Two curved screens lie in a shredder's door, and the rotor drags them against the door's lower edge with 22 kN, or 53 kN for a moment at a stall; this piece is that edge. Seen from the side, everything here is measured from the rotor's axis along a line that leans 4° to the rear of plumb. The screens' lower lips are 6 mm thick, end 190 from the axis and bear on this piece's rear face. Four hooks under the lips are welded to the same face, from 192 to 232, at 224 and 448 to each side of the middle. From the front, five 12 mm ribs at a pitch of 224 and two end plates, 1,346 over their outer faces, are welded on. Forty doors a year.

The drag bends the piece between ribs 224 apart. A flat bar 20 thick and 62 high has a section modulus of 62 × 20²/6 = 4,133 mm³. Even if it only rested on the ribs, 22,000 × 224/4 gives 298 MPa, under the 345 MPa yield of S355 at this thickness. Welded to them, it sees less. A stall's 53 kN would be too much at one point. Here I count on the screen's lip, about 672 long, to spread it: 79 N/mm × 224²/8 gives 120 MPa.

The height follows from what lies on the rear face. The bar starts at 180, so the lips lap it by 10. It ends at 242, which leaves 10 below the hooks for their welds. It is 1,346 long and finishes flush with both end plates.

A plain rectangle, cut by laser from plate, needs no machining.

The model, in OpenSCAD:

```openscad
// Door bar.

$fn = 96;

HALF = 675;  // half the chamber's width
SCREEN_T = 6;
SCREEN_END = 4;
DOOR_X = HALF - 2;
BAR_T = 20;
BAR_TOP = -180;
BAR_BOTTOM = -242;

module door_bar() {
    rotate([SCREEN_END, 0, 0])
        translate([-DOOR_X, -SCREEN_T - BAR_T, BAR_BOTTOM])
            cube([2 * DOOR_X, BAR_T, BAR_TOP - BAR_BOTTOM]);
}

door_bar();
```
